- Houses a worm shaft and swings 6° to free the wheel. Origin: worm axis at the mesh; x along the shaft, y toward the wheel, z up.
- Bearings: 24 x 6 at x 30, floating; pair 26 x 16 at x 76.5.
- Coupling housing: face at x 95.5, spigot 28 x 2.5, a 0.5 shim between it and the pair, four M4 on 35.
- Pivot pin at x 52, y 12.5, its collar, 24 across, and shim up to z -26. Bushes: lower, seat 18 x 12, flange 20 x 2.5; upper, seat 17 x 12, flange on top at z 23.
- Stop post, 12 across, at x 86, y 7, up to z -18.5, pinched between an M5 x 16 screw in front and a 6 x 5 pad behind.
- Wheel: 207.5 across, centre y 115. Scale above it, top at z 17.
- Bracket: shelf below at z -28; wall toward the wheel, up to z -9, radius 102.5 about the wheel's centre, and past x 65 straight at y 35.5; lug on the left, up to x 27.5 and z -14.
- Jam: 1.9 kN along x.
- 40 a year.

Shaft bearings, pivot and stop must keep their places to each other, so one block holds them all. It is milled from 6061, because it swings and is lifted off by hand.

Both bearing seats and the 28 pilot are bored from the right in one set-up. The 24 bore runs through from the left face; the step to 26 is the pair's thrust shoulder.

The block is 67.5 long and 50 high. The bushes sit at its bottom and top, as far apart as it allows, to resist tipping. The lower flange is sunk 3.5, so the block clears the shelf by 1.

A relief of radius 104.5, cut for both swing positions, clears the teeth. A 5 mm lip remains above and passes 1 over the scale.

The post stands in a pocket 9.5 deep. Screw and pad face each other across it, so the clamping force stays inside the block.

The model, in build123d:

```python
"""Worm block. Origin on the worm's axis at the left face. A lip reaches over the scale."""

from math import cos, radians, sin, tan
from build123d import *

PITCH = {2: 0.4, 2.5: 0.45, 3: 0.5, 4: 0.7, 5: 0.8, 6: 1, 8: 1.25}
TAP_DRILL = {2: 1.6, 2.5: 2.05, 3: 2.5, 4: 3.3, 5: 4.2, 8: 6.8}
TAP_DEPTH = {2: 5, 2.5: 7, 3: 8, 4: 8.5, 5: 7.5, 8: 12}
COUNTERBORE = {3: 6, 5: 9.5}
DRILL_POINT = 118
DOWEL_PRESS = 0.02
EDGE, CUTTER_R = 0.4, 3.3
SHIM_RING_T = 0.5
CENTRES = 115
BLOCK_X, BLOCK_L, BLOCK_FRONT, BLOCK_BACK, BLOCK_UP, BLOCK_DOWN = 28, 67.5, 24, 30, 23, 27
BLOCK_BEVEL, LIP_BEVEL, LIP_T = (15, 6.5), 8, 5
BLOCK_RELIEF_R = 104.5
PIVOT_X = 52
PIVOT_OFFSET = 12.5
PIVOT_Y = PIVOT_OFFSET - CENTRES
BUSH_D = 17
BUSH_SINK = 3.5
BUSH_SINK_D = 25
THRUST_D = 18
LOCK_X, LOCK_DROP = 86, 23
LOCK_L = 16
LOCK_RESERVE = 2
SWING = 6
POST_Y = -108
POST_D = 12
POCKET_W, POCKET_DEPTH, POCKET_TRAVEL = 15.5, 9.5, 3.55
PAD_H = 5
PAD_SHANK_D = 4
LOCK_REACH = POST_Y - POST_D / 2 + CENTRES + BLOCK_FRONT  # this and the next three count from the block's front
LOCK_SINK, POCKET_FRONT, POCKET_BACK = LOCK_REACH - LOCK_L + LOCK_RESERVE, LOCK_REACH - POCKET_TRAVEL, LOCK_REACH + POST_D + PAD_H
PAD_WALL = BLOCK_FRONT + BLOCK_BACK - POCKET_BACK
FRONT_D = 24
PAIR_D = 26
PAIR_W = 16
BLOCK_PILOT_L = 4
PILOT_D = 28
SPIGOT_L = 2.5
HOUSING_CIRCLE = 35
HOUSING_X = BLOCK_X + BLOCK_L
PAIR_X = HOUSING_X - SPIGOT_L - SHIM_RING_T - PAIR_W
TO_RIGHT = Rot(0, 90, 0)
TO_FRONT = Rot(90, 0, 0)
DOWN = Rot(180, 0, 0)


def polar(r, angle):
    return r * cos(radians(angle)), r * sin(radians(angle))


def circle_x(d, x, start=45):
    """Four places on a bolt circle about x."""
    return [Pos(x, *polar(d / 2, start + 90 * k)) for k in range(4)]


def point_depth(d):
    return d / 2 / tan(radians(DRILL_POINT / 2))


class SteppedHole(BasePartObject):
    """A hole of (diameter, depth) steps, sunk along -z from each current place."""

    def __init__(self, *steps):
        outline = [(0, steps[0][1]), *steps] + [(0, steps[-1][1])] * (steps[-1][0] > 0)
        half = Face(Wire.make_polygon([(d / 2, 0, -depth) for d, depth in outline]))
        super().__init__(Solid.revolve(half, 360, Axis.Z), mode=Mode.SUBTRACT)


def plain_hole(d, depth, above=1):
    SteppedHole((d, -above), (d, depth))


def drill_depth(d):
    """A blind thread is drilled three pitches deeper than it is tapped."""
    return TAP_DEPTH[d] + 3 * PITCH[d]


def tapped_hole(d):
    core, depth, drilled = TAP_DRILL[d], TAP_DEPTH[d], drill_depth(d)
    SteppedHole((d, -1), (d, depth), (core, depth), (core, drilled), (0, drilled + point_depth(core)))


BRACKET_CENTRE = Pos(-PIVOT_X, -PIVOT_Y)
BLOCK_PIVOT = Pos(PIVOT_X - BLOCK_X, PIVOT_OFFSET)
BLOCK_HOUSING_HOLES = [p * TO_RIGHT for p in circle_x(HOUSING_CIRCLE, BLOCK_L)]
LOCK_HOLE = Pos(LOCK_X - BLOCK_X, -BLOCK_FRONT, -LOCK_DROP) * TO_FRONT
PAD_HOLE = LOCK_HOLE * Pos(0, 0, -BLOCK_FRONT - BLOCK_BACK) * DOWN


def post_pocket():
    """Plan of the pocket under the block; its front wall meets the post when the worm is swung out"""
    with BuildSketch(Plane.XY.offset(-BLOCK_DOWN)) as pocket, Locations((LOCK_X - BLOCK_X, (POCKET_FRONT + POCKET_BACK) / 2 - BLOCK_FRONT)):
        RectangleRounded(POCKET_W, POCKET_BACK - POCKET_FRONT, CUTTER_R)
    return pocket.sketch


with BuildPart() as block:
    with BuildSketch(Plane.XY.offset(-BLOCK_DOWN)):
        Polygon((0, BLOCK_BEVEL[1] - BLOCK_FRONT), (BLOCK_BEVEL[0], -BLOCK_FRONT), (BLOCK_L, -BLOCK_FRONT),
                (BLOCK_L, BLOCK_BACK), (LIP_BEVEL, BLOCK_BACK), (0, BLOCK_BACK - LIP_BEVEL), align=None)
    extrude(amount=BLOCK_DOWN + BLOCK_UP)
    # Room for the wheel, in mesh and swung out
    with BuildSketch(Plane.XY.offset(-BLOCK_DOWN)):
        with Locations(*[BLOCK_PIVOT * Rot(0, 0, -swing) * BRACKET_CENTRE for swing in (0, SWING)]):
            Circle(BLOCK_RELIEF_R)
    extrude(amount=BLOCK_DOWN + BLOCK_UP - LIP_T, mode=Mode.SUBTRACT)
    with Locations(BLOCK_PIVOT * Pos(0, 0, -BLOCK_DOWN) * DOWN):
        SteppedHole((BUSH_SINK_D, 0), (BUSH_SINK_D, BUSH_SINK), (THRUST_D, BUSH_SINK), (THRUST_D, BLOCK_DOWN), (BUSH_D, BLOCK_DOWN),
                    (BUSH_D, BLOCK_DOWN + BLOCK_UP))
    # Housing pilot, seat and shoulder of the bearing pair, and the front bearing's seat, in one line
    with Locations(Pos(BLOCK_L, 0, 0) * TO_RIGHT):
        shoulder = HOUSING_X - PAIR_X
        SteppedHole((PILOT_D, 0), (PILOT_D, BLOCK_PILOT_L), (PAIR_D + 2 * EDGE, BLOCK_PILOT_L), (PAIR_D, BLOCK_PILOT_L + EDGE),
                    (PAIR_D, shoulder), (FRONT_D, shoulder), (FRONT_D, BLOCK_L - EDGE), (FRONT_D + 2 * EDGE, BLOCK_L))
    with Locations(*BLOCK_HOUSING_HOLES):
        tapped_hole(4)
    extrude(post_pocket(), POCKET_DEPTH, mode=Mode.SUBTRACT)
    with Locations(PAD_HOLE):
        plain_hole(PAD_SHANK_D - DOWEL_PRESS, PAD_WALL)
    # The lock screw's counterbore notches the lower edge
    with Locations(LOCK_HOLE):
        SteppedHole((COUNTERBORE[5], 0), (COUNTERBORE[5], LOCK_SINK), (5, LOCK_SINK), (5, POCKET_FRONT))

result = block.part
```
